- The moving part of a foot pump, pushed down by a pedal's roller and returned by a spring.
- Datum: the floor of the pump's bore, where the plunger stops.
- Bore: 16 mm. A U-cup seal sits 45 mm above the datum, with a wiper above it.
- Stroke: 21.9 mm. At the bottom of the stroke the roller's underside is 82.9 mm above the datum. The roller is 26 mm in diameter and 20 mm wide.
- The pedal's side plates dip up to 5.5 mm below the plunger's top, within 18 mm of its axis.
- A loose collar, pushed up by the return spring with up to 350 N, must be held below them.
- Oil at 185 bar, so 3.7 kN along the axis.
- Pumped dozens of times a lift, for years.
- 1,500 a year.

Two places wear: the side, which rubs the seal, and the top, where a roller presses on a narrow line. With 3.7 kN from the oil and 350 N from the spring on about 15 mm of contact, the pressure there is around 870 MPa, too much for soft steel. I use C45, harden the tip, grind the side and give it hard chrome.

The length of 82.9 mm follows from the bore's floor and the roller. The diameter is 15.92 mm, which leaves 0.08 mm in the bore for the seal to bridge. The lower end tapers over 2.5 mm, so it enters the U-cup without cutting its lip.

A groove 12 mm in diameter and 1.35 mm wide takes an E-clip that holds the spring's collar. Its lower edge is 7.5 mm below the top, so clip and collar stay under the pedal's side plates. The plunger is otherwise plain, and one grinding set-up covers its side.

The part in CadQuery (millimetres):

```python
"""Plunger."""

from math import cos, radians, sin, tan
import cadquery as cq

BASE_T = 25
ANCHOR_Z = 146
ANCHOR_REAR = -56
PEDAL_X = -44
CRANK = 32
PEDAL_UP = 20
CHEEK_H = 24
PUSHER_D = 26
PEDAL_Z = ANCHOR_Z - CHEEK_H / 2 / cos(radians(PEDAL_UP)) - (PEDAL_X - ANCHOR_REAR) * tan(radians(PEDAL_UP))  # the pedal's pivot: raised, its side plates meet the edge of a fixed plate at ANCHOR_REAR, ANCHOR_Z
PLUNGER_D = 16
SPIGOT_H = 3
PUMP_STROKE = 2 * CRANK * sin(radians(PEDAL_UP))
PLUNGER_Z = BASE_T - SPIGOT_H + PUMP_STROKE
PLUNGER_L = PEDAL_Z + PUMP_STROKE / 2 - PUSHER_D / 2 - PLUNGER_Z
CLIP_Z = PLUNGER_L - 7.5


def turned(*profile):
    """A piece revolved about z from its (diameter, z) corners."""
    return (
        cq.Workplane("XZ")
        .polyline([(d / 2, z) for d, z in profile])
        .close()
        .revolve(360, (0, 0, 0), (0, 1, 0))
    )


d = PLUNGER_D - 0.08

result = turned((0, 0), (d - 1.5, 0), (d, 2.5), (d, CLIP_Z), (12, CLIP_Z), (12, CLIP_Z + 1.35), (d, CLIP_Z + 1.35),  # DIN 6799 12
                (d, PLUNGER_L - 0.5), (d - 1, PLUNGER_L), (0, PLUNGER_L))
```
